The belly closes the underside of a small camera quadcopter and holds its battery, video board and camera bracket; 100,000 are needed a year. With x forward, y left and z up from the surface on which the folded aircraft rests (mm), it meets the hull's flat floor at z = 18.5, which has pilots for 1.7 mm screws at (-33.5, ±21.9) and (27.4, ±16.5). A 37 wide battery slides in from the rear, its underside at z = 5.2 and its front at x = 24, and presses down with 10 N in a hard landing; its latch barb, 8.8 wide, drops to z = 1.1 at x = -38.3, and its plug hangs from above with a groove 1.7 wide at x = 27.1, 10 across and down to z = 10. The video board's underside is at z = 8.7 with screws at (33.5, ±14.4), its camera looks down at (42, 9.5), and the camera bracket's neck, 24.6 wide, leaves through the front.

A thin open tub with many fixed points suits injection moulding in ABS. Walls are 1.2 mm with 1 degree of draft. The plug's notch, the bracket's gap and the side vents all run up to the rim, so the tool opens straight along z without slides.

The floor's top is at z = 5.0. Two narrow rails carry the pack just above it, and ramped ribs near the front centre it before the plug meets. A 1.4 mm bulkhead sits in the plug's groove and takes the pack's push and pull. A window in the lowered keel catches the latch.

The rear screws stand at y = 21.9, outside the pack; the front ones are sunk in posts that join the bulkhead. Slots under the video board and openings under the pack let heat out. Four feet reach z = 0, so the folded aircraft rests on them and not on the keel or the latch.

The model, in CadQuery:

```python
"""Belly."""

import math
import cadquery as cq

WALL = 1.2
DRAFT, FINE_DRAFT = 1.0, 0.6  # walls; bosses and ribs
PILOT_D = 1.4
CLEAR_D = 1.9
BOSS_D = 3.8
WELL_D, POST_D = 4.1, 6.4  # a sunk screw head and the post round it
SEAT = 1.3  # plastic under a sunk head
FLOOR_Z = 18.5
LEAD_IN = 0.5
BELLY = (-41, 53, 20.3, 3.8)  # from x, to x, half width, underside
FEET, FOOT_Y = [(-37.6, -22.6), (-4, 7)], (13.2, 19.4)
BELLY_SCREWS, BELLY_SEAT = [(-33.5, 21.9), (27.4, 16.5)], 7
BULKHEAD_X, DOWN_CAMERA = 26.4, (42, 9.5)
SIDE_VENT, VENT_PANEL = (43.5, 46, 7.5), (39, 0.25)  # from x, to x, sill; the sunk panel behind it: from x, depth
RAIL_Y, CENTRING_X, PACK_PLAY = 12.4, 16, 0.1  # rails and ribs lead the pack to its plug
BAY_HOLES, KEEL_X = [(-14, 2, 10.5), (6, 22, 10.5)], -17.5  # air for the pack: from x, to x, half width; the front of the latch's channel
LENS_D = 5
CHEEK_Y = (12.3, 15.2)
PACK = (-54, 24, 18.5, 5.2, 18.3)  # from x, to x, half width, bottom, top
PACK_SEAM = 12
LATCH_W = 12
LATCH_Z = 2.3
BARB_X = -38.3
PLUG_W = 12
PLUG_H = 6
PLUG_PLAY = 0.15
VIDEO_BOARD, VIDEO_SCREW = (30.5, 49.5, 17.5, 8.7, 0.8), (33.5, 14.4)
VIDEO_SOCKETS = {"link": (45.4, -13.2), "front camera": (36.5, 0), "module": (41.2, -3.8), "aerial": (45.2, -7.8)}


def rect(x0, x1, y0, y1, radius=0, inset=0, corners=None):
    """A rectangle with every side moved inward by `inset`, and the selected corners rounded."""
    sketch = cq.Sketch().rect(x1 - x0 - 2 * inset, y1 - y0 - 2 * inset)
    if radius:
        sketch = sketch.vertices(corners).fillet(radius - inset)
    return sketch.moved(cq.Location(cq.Vector((x0 + x1) / 2, (y0 + y1) / 2, 0)))


def both(*points):
    """Each point and its mirror image across the centre line."""
    return [(x, side * y) for x, y in points for side in (1, -1)]


def pad(outline, wide, narrow, draft=DRAFT, edge=0):
    """An outline drawn from the level `wide` to the level `narrow`, with draft, and a round edge at the narrow end."""
    solid = cq.Workplane("XY").placeSketch(outline).extrude(abs(narrow - wide), taper=draft)
    if edge:
        solid = solid.faces(">Z").edges().fillet(edge)
    if narrow < wide:
        solid = solid.mirror("XY")
    return solid.translate((0, 0, wide))


def peg(points, d, wide, narrow):
    """Round bosses or holes, d across at the level `wide`."""
    high = abs(narrow - wide)
    cone = cq.Solid.makeCone(
        d / 2,
        d / 2 - high * math.tan(math.radians(FINE_DRAFT)),
        high,
        cq.Vector(0, 0, wide),
        cq.Vector(0, 0, narrow - wide),
    )
    return cq.Workplane("XY").pushPoints(points).eachpoint(lambda loc: cone.moved(loc))


def bore(points, d, mouth, end, lead=0.25):
    """Cored holes, going down, with a lead-in at the mouth."""
    tip = d / 2 - (mouth - end) * math.tan(math.radians(FINE_DRAFT))
    hole = (
        cq.Workplane("XZ")
        .polyline([(0, mouth + 0.01), (d / 2 + lead, mouth + 0.01), (d / 2, mouth - lead), (tip, end), (0, end)])
        .close()
        .revolve(360, (0, 0, 0), (0, 1, 0))
        .val()
    )
    return cq.Workplane("XY").pushPoints(points).eachpoint(lambda loc: hole.moved(loc))


def paired(solid):
    """A right-hand feature and its left-hand twin."""
    return solid.mirror("XZ", union=True)


def belly_body(inset=0.0):
    x0, x1, width, bottom = BELLY
    plan = rect(x0 - 5, x1, -width, width, 3, inset, ">X")
    body = pad(plan, FLOOR_Z + bool(inset), bottom + inset, edge=0 if inset else 1.2)
    half = LATCH_W / 2 + WALL + 0.7
    keel = rect(x0 - 5, KEEL_X, -half, half, 2, inset)
    body = body.union(pad(keel, bottom + 1.5, LATCH_Z - 0.2 - WALL + inset, 3, edge=0 if inset else 0.6))
    for a, b in FEET:
        foot = rect(a, b, -FOOT_Y[1], -FOOT_Y[0], 2, inset)
        body = body.union(paired(pad(foot, bottom + 1.5, inset, 4, edge=0 if inset else 0.8)))
    return body


x0, x1, width, bottom = BELLY
floor, side = bottom + WALL, PACK[2] + PACK_PLAY
ramp = [
    (CENTRING_X - 5, side + 0.8),
    (CENTRING_X, side - 0.08),
    (CENTRING_X + 1.5, side - 0.08),
    (CENTRING_X + 2.5, side + 0.8),
]
inside = (
    belly_body(WALL)
    .cut(pad(rect(BULKHEAD_X, BULKHEAD_X + WALL + 0.2, -width, width), bottom, FLOOR_Z, FINE_DRAFT))
    .cut(peg(both(BELLY_SCREWS[1]), BOSS_D + 0.6, bottom, FLOOR_Z))
    .cut(peg(both(BELLY_SCREWS[1]), POST_D - 0.2, bottom, BELLY_SEAT + SEAT))
    .cut(peg(both(VIDEO_SCREW), BOSS_D, bottom, VIDEO_BOARD[3]))
    # Rails carry the pack at its plug's height, and ramped ribs centre it
    .cut(paired(pad(rect(x0 - 9, BULKHEAD_X, RAIL_Y - 0.6, RAIL_Y + 0.6), bottom + 0.5, PACK[3] - PACK_PLAY / 4, 0)))
    .cut(paired(pad(cq.Sketch().polygon(ramp + ramp[:1]), bottom + 0.5, PACK_SEAM + 2, FINE_DRAFT)))
)
belly = belly_body().union(peg(both(BELLY_SCREWS[0]), BOSS_D + 0.4, FLOOR_Z, BELLY_SEAT)).cut(inside)

# The battery's mouth, and notches for its plug, the camera bracket and the side vents
mouth = (
    cq.Workplane("XZ")
    .polyline([(x0 - 9, -1), (x0 + 0.3, -1), (x0, FLOOR_Z + 1), (x0 - 9, FLOOR_Z + 1)])
    .close()
    .extrude(30, both=True)
)
half, sill = PLUG_W / 2 - 1 + PLUG_PLAY, PACK_SEAM - PLUG_H / 2 + 1 - PLUG_PLAY
funnel = [(half, sill), (half + 0.1, FLOOR_Z - 2), (half + 0.1 + LEAD_IN, FLOOR_Z + 0.1)]
plug_notch = (
    cq.Workplane("YZ", origin=(BULKHEAD_X - 3, 0, 0))
    .polyline(funnel + [(-y, z) for y, z in reversed(funnel)])
    .close()
    .extrude(7)
)
panel_x, sunk = VENT_PANEL
panel_y = sunk - width + (FLOOR_Z - bottom) * math.tan(math.radians(DRAFT))
belly = (
    belly.cut(mouth)
    .cut(plug_notch)
    .cut(pad(rect(x1 - 3, x1 + 2, -CHEEK_Y[0] - 0.4, CHEEK_Y[0] + 0.4), FLOOR_Z + 0.1, floor))
    .cut(paired(pad(rect(*SIDE_VENT[:2], -width - 2, 3 - width), FLOOR_Z + 0.1, SIDE_VENT[2])))
    .cut(paired(pad(rect(panel_x, SIDE_VENT[1] + 0.6, -width - 2, panel_y), bottom, FLOOR_Z - 2)))
)

# Camera window, vents under the Wi-Fi module and the pack, and the latch's window
vents = (
    cq.Workplane("XY")
    .center(*VIDEO_SOCKETS["module"])
    .rarray(1, 3, 1, 5)
    .rect(12, 1.2)
    .extrude(floor + 1)
    .edges("|Z")
    .fillet(0.5)
)
belly = belly.cut(bore([DOWN_CAMERA], LENS_D + 0.4, floor, 0, 0.3)).cut(vents)
for a, b, half_width in BAY_HOLES:
    belly = belly.cut(pad(rect(a, b, -half_width, half_width, 2), 0, floor + 1, 0))
belly = (
    belly.cut(pad(rect(BARB_X - 0.15, BARB_X + 3.6, 1.2 - LATCH_W / 2, LATCH_W / 2 - 1.2), 0, floor + 1, 0))
    .cut(peg(both(*BELLY_SCREWS), CLEAR_D + 0.25, FLOOR_Z + 0.1, BELLY_SEAT - 0.1))
    .cut(peg(both(BELLY_SCREWS[1]), WELL_D, bottom - 0.1, BELLY_SEAT))
    # They run through the floor, so that the screws' points stand free
    .cut(bore(both(VIDEO_SCREW), PILOT_D, VIDEO_BOARD[3], bottom - 0.1))
)

result = belly
```
